Our mower docks nose first, and two sprung fingers press down on it to charge at 3 A. Design the conductor that each finger touches. It stays out in the rain for years and gets wiped by the finger at every docking.

Positions are from the centre plane (x) and the nose (y), for the left side; the right is its mirror image. The finger slides along x 142, from y 60 to 100. A plastic trim piece lies on top of the conductor and covers it out to x 137. Its 2.9 mm screws come up from below at (101, 92) and (112, 116). A tab on the trim hangs down ahead of y 55, as far out as x 113. The lead's M3 screw is at (88, 105). There are 1.9 mm of height between trim and body. 120,000 a year, a pair for each mower.

Plating would wear through under the finger and then corrode, so the contact is solid stainless 304. It conducts poorly, but that hardly matters here: 60 mm of a strip 10 x 1.5 mm has about 3 mΩ, which makes 0.03 W at 3 A.

The plate is flat and 1.5 mm thick, which leaves 0.4 mm between it and the body. Being flat, the same blank turned over fits the other side, so one die serves both.

Its outer edge lies at about x 147. That leaves a bare strip 10 mm wide beside the trim, with the finger in its middle. Inboard, the plate widens to take the trim's two screws and the lead's screw in three 3.2 mm holes. Its front edge starts at x 113.5, just clear of the tab. Corners are rounded, and tumbling takes off the burr that would scrape the finger.

The part in CadQuery (millimetres):

```python
"""Charging contact."""

import cadquery as cq

SMALL = (6.4, 2.32, 3.2)
CONTACT_T = 1.5
CONTACT = [(113.5, 48, 1.5), (147, 48.5, 5), (148.5, 125.5, 2), (104, 125.5, 4), (81, 112, 6), (81, 98, 6), (113.5, 66, 2)]  # x, y and corner radius; the bare strip outboard of the trim meets the dock's finger
WING_SCREWS, TERMINAL = [(101, 92), (112, 116)], (88, 105)


contact = cq.Workplane("XY").polyline([(x, y) for x, y, _ in CONTACT]).close().extrude(CONTACT_T)
for x, y, radius in CONTACT:
    contact = contact.edges(cq.selectors.NearestToPointSelector((x, y, CONTACT_T / 2))).fillet(radius)

contact = (
    contact.faces(">Z")
    .workplane(origin=(0, 0, CONTACT_T))
    .pushPoints([*WING_SCREWS, TERMINAL])
    .hole(SMALL[2])
)

result = contact
```
